Design the contact pin that carries 200 A from a cable lug into a bushing. All positions are along the pin, from the cable's axis, in mm.

The lug's seat is at 4.75, on a copper head 12.75 thick with a 3/8-16 thread right through. Behind it a rubber pocket, 10.5 across, ends at −12.75. The lineman screws the pin in blind, through a 13.7 passage, to between 11 and 14 N m; his wrench is a bent 3 mm wire.

The bushing's spring fingers need a smooth 12.7 diameter, and the metal must end at 104. There an insulating rod, 6 across, enters it by 12. The rod has a 2.5 cross hole at 98 for a 2 × 12 spring pin. A fault can pass 10 kA for 10 cycles. 200,000 a year.

Half-inch hard-drawn copper rod is already 12.7 mm, so its drawn skin becomes the contact face and only the ends are turned. It is tinned afterwards. The full section, 127 mm², carries 1.6 A/mm².

Because the lineman works blind, the stud starts with a plain pilot, 7.6 × 4.5 mm, which squares the lug before the threads bite. A 2.4 mm relief under the shoulder lets the shoulder seat flat. At 14 N m the stud pulls with about 14 / (0.2 × 0.0095) = 7.4 kN, or 163 MPa in its 45 mm² root.

The wrench hole is 3.3 mm, at 85. It leaves 85 mm² and 2.4 A/mm².

The far end is bored 6.1 mm, 13 mm deep, which gives the rod room for glue. A 2 mm cross hole takes the spring pin, which stays below the surface at both ends.

The model, in build123d:

```python
"""Probe."""

from math import radians, tan
from build123d import *

SEAT_Y = 4.75
PROBE_R = 6.35
PROBE_Y = 104
WRENCH_Y = 85
WRENCH_D = 3.3
THREAD_D = 9.525
STUD_L = 12.5
ROOT_R = 3.8
RELIEF_W = 2.4
PILOT_L, PILOT_EDGE = 4.5, 0.7  # plain nose that squares the lug before the threads bite
CORE_SEAT = 6.1
CORE_BORE = 13
PIN_Y = 98
PIN_D = 2
PILOT_Y = SEAT_Y - STUD_L - PILOT_L
DRILL_POINT = 1 / tan(radians(59))


def spun(axis, *rows):
    """A half section turned about X or Y. Rows are (along, radius), or (along, radius, corner radius)."""
    corners = [Vector(row[0], row[1]) if axis == Axis.X else Vector(row[1], row[0]) for row in rows]
    with BuildPart() as body:
        with BuildSketch() as half:
            Polygon(*corners, align=None)
            for corner, row in zip(corners, rows):
                if len(row) == 3:
                    fillet(half.vertices().sort_by_distance(corner)[0], row[2])
        revolve(axis=axis)
    return body.part


start, bottom = SEAT_Y - STUD_L, PROBE_Y - CORE_BORE
with BuildPart() as probe:
    add(spun(Axis.Y, (PILOT_Y, 0), (PILOT_Y, ROOT_R - PILOT_EDGE), (PILOT_Y + PILOT_EDGE, ROOT_R), (start, ROOT_R), (start + THREAD_D / 2 - ROOT_R, THREAD_D / 2),
             (SEAT_Y - RELIEF_W, THREAD_D / 2), (SEAT_Y - RELIEF_W, ROOT_R), (SEAT_Y, ROOT_R), (SEAT_Y, PROBE_R), (PROBE_Y, PROBE_R),
             (PROBE_Y, CORE_SEAT / 2), (bottom, CORE_SEAT / 2), (bottom - CORE_SEAT / 2 * DRILL_POINT, 0)))
    with Locations((0, WRENCH_Y)):
        Hole(WRENCH_D / 2)
    with Locations((0, PIN_Y)):
        Hole(PIN_D / 2)

result = probe.part
```
